A lunch box needs a loose wall across its tub, to keep two foods apart when the box is carried level. People lift it out by hand, wash it in the sink at up to 70 °C, or set it in a second place.

Take the tub's floor as datum. The tub is 141.4 mm wide inside at the floor and 143.7 mm wide 43 mm above it, with an 11.2 mm radius where wall meets floor. On each long wall, two upright ribs 2 mm proud stand either side of the piece. The gap between them is 10 mm at 43 mm height, and narrows to 9.3 mm near the floor. The lid's lowest part is 49.5 mm above the floor.

If the box is stood on its end, up to 12 N of food leans on the piece. We make 200,000 boxes a year, with one in each.

This is a 1.6 mm PP plate with a flange 9 mm wide along both sides and the floor. The flange fits between the ribs with at least 0.15 mm a side, and clears the walls by 0.35 mm, so the piece drops in and lifts out freely.

The flange also does the stiffening. Against food leaning sideways, the plate alone has a second moment of 43 x 1.6³ / 12 = 15 mm⁴. The floor flange, 1.3 mm thick at the plate and 1.14 mm at its edges, adds 1.3 x 9³ / 12 = 79 mm⁴ less 7 mm⁴ for its taper, so 72 mm⁴. The top edge remains the softest place.

The plate ends about 43 mm above the floor, 6.6 mm short of the lid, so it never holds the lid up. It does not seal the two foods from each other. Its top edge is round for the fingers.

It is injection moulded in a two-plate tool that parts in the plate's middle plane. The flange thins by 1 degree both ways from there, so nothing is undercut.

The part in FreeCAD (millimetres):

```python
"""Divider. Flat in x and y, with y its height over the table. Its winged edge follows the tub's inside, and stands between the tub's ribs."""

from math import cos, radians, sin, tan

import FreeCAD as App
import Part
from FreeCAD import Vector

WIDTH = 153
DRAFT = 1.5
WALL = 1.8
WALL_INSET = 2.6
SHOULDER_Z = 55.5
BILGE_R = 13
FOOT_H = 0.8
FLOOR_Z = FOOT_H + WALL
DIVIDER_Z = 45.5
DIVIDER_T = 1.6
WING_W = 9
WING_T = 1.3
DIVIDER_PLAY = 0.35


def lean(height, angle=DRAFT):
    return height * tan(radians(angle))


def wall_inset(z):
    """The inset of the tub's outer face at a height."""
    return WALL_INSET + lean(SHOULDER_Z - z)


def edge(z, skin):
    return WIDTH / 2 - wall_inset(z) - WALL - DIVIDER_PLAY - skin, z


def section(skin, top, z=0):
    x, y = edge(FLOOR_Z + skin, skin)
    r = BILGE_R - WALL - skin
    half = radians(90 - DRAFT) / 2  # half the turn of the bilge
    t = r * tan(half)
    side = [
        (x - t, y),
        (x - t + r * sin(half), y + r - r * cos(half)),
        (x + t * sin(radians(DRAFT)), y + t * cos(radians(DRAFT))),
        edge(top, skin),
    ]
    r1, r2, r3, r4 = [Vector(px, py, z) for px, py in side]
    l1, l2, l3, l4 = [Vector(-px, py, z) for px, py in side]
    curves = [
        Part.LineSegment(l1, r1),
        Part.Arc(r1, r2, r3),
        Part.LineSegment(r3, r4),
        Part.LineSegment(r4, l4),
        Part.LineSegment(l4, l3),
        Part.Arc(l3, l2, l1),
    ]
    return Part.Wire([c.toShape() for c in curves])


tip = WING_W / 2
thinning = lean(WING_W / 2, 1)
crest = DIVIDER_Z - DIVIDER_T / 2 - 0.05

# Winged edge
wing = Part.makeLoft(
    [section(0, DIVIDER_Z), section(thinning, DIVIDER_Z - thinning, tip)], True, False
)
inside = Part.makeLoft(
    [section(WING_T, DIVIDER_Z + 1), section(WING_T - thinning, DIVIDER_Z + 1, tip)],
    True,
    False,
)
half_wings = wing.cut(inside)
wings = half_wings.fuse(half_wings.mirror(Vector(0, 0, 0), Vector(0, 0, 1)))

# Plate, with a round top edge
plate = Part.Face(section(WING_T / 2, crest, -DIVIDER_T / 2)).extrude(
    Vector(0, 0, DIVIDER_T)
)
end = edge(DIVIDER_Z, WING_T / 2)[0]
back = Vector(-end, crest, -DIVIDER_T / 2)
front = Vector(-end, crest, DIVIDER_T / 2)
arc = Part.Arc(back, Vector(-end, crest + DIVIDER_T / 2, 0), front)
profile = Part.Wire([arc.toShape(), Part.LineSegment(front, back).toShape()])
top_edge = Part.Face(profile).extrude(Vector(2 * end, 0, 0))

result = wings.fuse(plate).fuse(top_edge)
Part.show(result)
```
